At the end of each hexacopter arm, a housing must hold the motor upright and shelter its speed controller. The datum is where the motor's axis crosses that of the arm tube. The tube, 25 mm outside and 23 mm inside, ends 37 mm away and has a small keying slot on top at 59 mm. The motor is 48 mm across, with four M3 threads on a 25 mm circle, and its leads come down 17.5 mm from its axis on the arm's side. The controller is potted against water, measures 30 × 24 × 7 mm and needs a metal surface for cooling. Its 15.6 × 8.2 mm supply plug must pass into the tube. Thrust reaches 32 N and torque 0.65 N m; folded, the housing may take a 50 N push. It works in rain, must come off for repair, and 12,000 are needed a year.

Repair means no glue, so the pod clamps on the tube. I mould it in PA6-GF30: a 60 mm drum, 22.5 mm deep, with a 30 mm sleeve 37 mm long. The sleeve's seat is bored to 25.1 mm after moulding, since a long drafted core would not give an even grip.

Two M3 screws pinch the slit sleeve. The slit never closes, so only the tightening torque, 0.2 N m above the lock nut's own drag, limits the stress. The lugs therefore widen above the screws and blend into the sleeve with a 2.5 mm radius. A dog-point screw in the tube's slot sets the motor upright.

The motor stands in a shallow well on a 3.5 mm deck, with a slot for its leads. Below is 15 mm of height for controller and wiring, open at the bottom for a metal lid that cools the controller. The 2.8 mm wall carries the lid's screw bosses. A web on each side ties sleeve to drum.

The model, in FreeCAD:

```python
"""Motor pod."""

import math

import FreeCAD as App
import Part
from FreeCAD import Vector

MOTOR_X = 355  # puts the propellers' seats on the 1000 mm wheelbase
DRAFT = 1
SOCKET_SEAT = 22
TUBE_BORE = 23
TUBE_L = 296
TUBE_SEAT_D = 25.1
POD_D, POD_BOTTOM, POD_TOP, POD_WALL = 60, -11, 11.5, 2.8
POD_DECK, POD_DECK_T = 9, 3.5
SLEEVE_D, SLEEVE_END, POD_BLEND = 30, -74, 2
SLEEVE_SEAT = SOCKET_SEAT + TUBE_L - MOTOR_X
POD_LUGS, POD_LUG_Z = (-65.5, -47), -19
POD_LUG_FLARE, POD_LUG_KNEE, POD_LUG_BLEND = 5, 8, 2.5  # above its screw each lug widens and blends into the sleeve, so that the pinch meets no notch
POD_WEB_T, POD_WEB_END, POD_WEB_ANGLE = 2.4, -41, 52  # a web on each side, from the sleeve to the drum
TWIST_SCREW_X = -59
PHASE_R = 17.5  # the motor's leads come down on the arm's side
LID_D, LID_T, LID_SCREW_R = 56, 1.5, 24.5
LUG_R, LUG_HALF, LUG_SEAT, SLIT_W = 4.8, 6.5, 3.6, 1.8
MOTOR_PCD = 25  # standard motor foot, 4 x M3
SIDES = (1, -1)

ORIGIN, X, Z = Vector(0, 0, 0), Vector(1, 0, 0), Vector(0, 0, 1)
XY = App.Placement()
XZ = App.Placement(ORIGIN, App.Rotation(X, 90))


def rounding(before, corner, after, radius):
    """Start, middle and end of the arc that rounds a corner."""
    back, on = (before - corner).normalize(), (after - corner).normalize()
    half = back.getAngle(on) / 2
    reach = radius / math.tan(half)
    return corner + back * reach, corner + (back + on).normalize() * (radius / math.sin(half) - radius), corner + on * reach


def contour(corners, plane=XY):
    """A face within corners (x, y) or (x, y, radius)."""
    points = [plane.multVec(Vector(c[0], c[1], 0)) for c in corners]
    turns = [rounding(points[i - 1], p, points[(i + 1) % len(points)], c[2]) if len(c) > 2 and c[2] else (p,) for i, (p, c) in enumerate(zip(points, corners))]
    edges = []
    for turn, following in zip(turns, [*turns[1:], turns[0]]):
        if len(turn) > 1:
            edges.append(Part.Arc(*turn).toShape())
        edges.append(Part.LineSegment(turn[-1], following[0]).toShape())
    return Part.Face(Part.Wire(edges))


def mirrored_y(half):
    return [*half, *[(c[0], -c[1], *c[2:]) for c in half[::-1] if c[1]]]


def mirrored_x(half):
    return [*half, *[(-c[0], *c[1:]) for c in half[::-1] if c[0]]]


def across(x):
    """The plane square to X at x; its own axes are Y and Z."""
    return App.Placement(Vector(x, 0, 0), App.Rotation(Vector(1, 1, 1), 120))


def on_circle(radius, count, start=45):
    return [(radius * math.cos(a), radius * math.sin(a)) for a in (math.radians(start + 360 * i / count) for i in range(count))]


def section(curve, plane):
    """A closed curve, drawn about the origin of XY, as a wire on a plane."""
    edge = curve.toShape()
    edge.Placement = plane
    return Part.Wire([edge])


def slot(spacing, radius):
    """A face along X with round ends, their centres spacing apart."""
    h, r = spacing / 2, radius
    return Part.Face(Part.Wire([
        Part.LineSegment(Vector(-h, -r, 0), Vector(h, -r, 0)).toShape(),
        Part.Arc(Vector(h, -r, 0), Vector(h + r, 0, 0), Vector(h, r, 0)).toShape(),
        Part.LineSegment(Vector(h, r, 0), Vector(-h, r, 0)).toShape(),
        Part.Arc(Vector(-h, r, 0), Vector(-h - r, 0, 0), Vector(-h, -r, 0)).toShape(),
    ]))


def drafted(start, end, height):
    """A solid from one face on XY to another, which is moved to height."""
    return Part.makeLoft([start.OuterWire, end.OuterWire.translated(Vector(0, 0, height))], True, True)


SIDEWAYS = App.Rotation(X, -90)  # turns z to +y
POD_PINCHES = [App.Placement(Vector(x, 0, POD_LUG_Z), SIDEWAYS) for x in POD_LUGS]


def pinch_holes(reach=6):
    """Along z: the head's counterbore above, the hole, and the nut's hexagon below."""
    growth = reach * math.tan(math.radians(DRAFT))
    hole = Part.makeCylinder(1.65, 2 * LUG_SEAT, Vector(0, 0, -LUG_SEAT))
    head = Part.makeCone(2.95, 2.95 + growth, reach, Vector(0, 0, LUG_SEAT))
    nut = drafted(
        contour(on_circle(5.6 / math.sqrt(3), 6, 0)),
        contour(on_circle((5.6 + 2 * growth) / math.sqrt(3), 6, 0)),
        -reach,
    ).translated(Vector(0, 0, -LUG_SEAT))
    return [hole, head, nut]


def pod_port():
    """The cables' way from the tube into the drum, which an XT60 plug passes."""
    return Part.makeLoft([
        section(Part.Circle(ORIGIN, Z, TUBE_BORE / 2 - 0.5), across(SLEEVE_SEAT)),
        section(Part.Ellipse(ORIGIN, 10.6, 6.8), App.Placement(Vector(0, 0, -1.5), App.Rotation()) * across(-POD_D / 2 + 6)),
    ], True)


def pod_moulding():
    """The pod before the tube's seat is bored."""
    r, under, lid = POD_D / 2, POD_DECK - POD_DECK_T, POD_BOTTOM + LID_T
    sleeve_l = SLEEVE_SEAT - SLEEVE_END

    lug = contour([(-LUG_R + 0.05, POD_LUG_Z - LUG_R, LUG_R - 0.2), (LUG_R - 0.05, POD_LUG_Z - LUG_R, LUG_R - 0.2), (LUG_R + 1.2, -9), (-LUG_R - 1.2, -9)], XZ)
    lug = lug.translated(Vector(0, -SLEEVE_D / 2, 0)).extrude(Vector(0, SLEEVE_D, 0))
    lug = lug.common(contour(mirrored_x([(LUG_HALF - 0.1, -25), (LUG_HALF + 0.05, POD_LUG_Z, POD_LUG_KNEE), (LUG_HALF + POD_LUG_FLARE, -8)]), across(-10)).extrude(Vector(20, 0, 0)))

    room = contour([(0, under), (r - POD_WALL - 0.3, under, 1), (r - POD_WALL, lid), (LID_D / 2 + 0.1, lid), (LID_D / 2 + 0.2, POD_BOTTOM - 4), (0, POD_BOTTOM - 4)], XZ).revolve(ORIGIN, Z, 360)
    growth = (under - lid) * math.tan(math.radians(DRAFT))
    post = drafted(slot(4, 2.9), slot(4, 2.9 + growth), under - lid).translated(Vector(LID_SCREW_R + 2, 0, lid))
    room = room.cut([post.rotated(ORIGIN, Z, 45 + 90 * i) for i in range(4)])

    pod = contour([(0, POD_BOTTOM), (r - 0.2, POD_BOTTOM, 0.5), (r, 0), (r - 0.2, POD_TOP, 0.6), (0, POD_TOP)], XZ).revolve(ORIGIN, Z, 360)
    pod = pod.fuse(Part.makeLoft([
        section(Part.Circle(ORIGIN, Z, SLEEVE_D / 2), across(SLEEVE_SEAT)),
        section(Part.Ellipse(ORIGIN, 16.5, -POD_BOTTOM - 0.7), across(-r + 6)),
    ], True)).removeSplitter()
    pod = pod.makeFillet(POD_BLEND, [e for e in pod.Edges if isinstance(e.Curve, Part.BSplineCurve) and e.BoundBox.XMin > -r - 1])
    pod = pod.fuse(Part.Face(section(Part.Circle(ORIGIN, Z, SLEEVE_D / 2), across(SLEEVE_END))).extrude(Vector(sleeve_l, 0, 0))).removeSplitter()
    pod = pod.fuse([lug.translated(Vector(x, 0, 0)) for x in POD_LUGS]).removeSplitter()
    # the edges where the lugs meet the sleeve
    pod = pod.makeFillet(POD_LUG_BLEND, [
        e for e in pod.Edges
        if e.BoundBox.XMax < SLEEVE_SEAT - 0.5 and e.CenterOfMass.z < -10
        and all(abs(math.hypot(v.Y, v.Z) - SLEEVE_D / 2) < 0.01 for v in e.Vertexes)
    ])

    on_drum = [(r - 0.6) * f(math.radians(POD_WEB_ANGLE)) for f in (math.cos, math.sin)]
    start, end = (POD_WEB_END - 2, 1 - SLEEVE_D / 2), (-on_drum[0], -on_drum[1])
    slope = math.atan2(end[1] - start[1], end[0] - start[0])
    inset = POD_WEB_T / 2 * math.tan(math.radians(10)) / math.cos(slope)
    webs = contour(mirrored_y([start, end]))
    webs_edge = contour(mirrored_y([(start[0], start[1] + inset), (end[0], end[1] + inset)]))
    pod = pod.fuse([drafted(webs, webs_edge, side * POD_WEB_T / 2) for side in SIDES]).removeSplitter()

    pod = pod.cut(room)
    pod = pod.cut(Part.makeCone(r - 2.6, r - 2.3, 8, Vector(0, 0, POD_DECK)))  # the well in which the motor stands

    deck_holes = [Part.makeCylinder(5, POD_DECK_T, Vector(0, 0, under))]
    deck_holes += [Part.makeCylinder(1.65, POD_DECK_T, Vector(x, y, under)) for x, y in on_circle(MOTOR_PCD / 2, 4)]
    deck_holes.append(slot(8, 3).rotated(ORIGIN, Z, 90).translated(Vector(-PHASE_R, 0, under)).extrude(Vector(0, 0, POD_DECK_T)))
    pod = pod.cut(deck_holes)

    for x, y in on_circle(LID_SCREW_R, 4):
        pod = pod.cut(Part.makeCone(1.22, 1.1, 10, Vector(x, y, lid)))
        pod = pod.cut(Part.makeCone(1.6, 1.75, POD_DECK - lid - 10, Vector(x, y, lid + 10)))  # cored from the well

    pod = pod.cut(pod_port())
    pod = pod.cut(contour(mirrored_x([(SLIT_W / 2 + 0.2, -26), (SLIT_W / 2 - 0.1, -10)]), across(SLEEVE_END)).extrude(Vector(sleeve_l, 0, 0)))
    for pinch in POD_PINCHES:
        for hole in pinch_holes():
            pod = pod.cut(hole.transformed(pinch.toMatrix()))
    return pod


pod = pod_moulding()
pod = pod.cut(Part.makeCylinder(TUBE_SEAT_D / 2, SLEEVE_SEAT - SLEEVE_END, Vector(SLEEVE_END, 0, 0), X))
pod = pod.cut(Part.makeCone(TUBE_SEAT_D / 2 + 0.5, TUBE_SEAT_D / 2 - 0.5, 1, Vector(SLEEVE_END, 0, 0), X))  # lead-in
pod = pod.cut(Part.makeCylinder(1.5, SLEEVE_D, Vector(TWIST_SCREW_X, 0, 0)))  # M3

result = pod.removeSplitter()
Part.show(result)
```
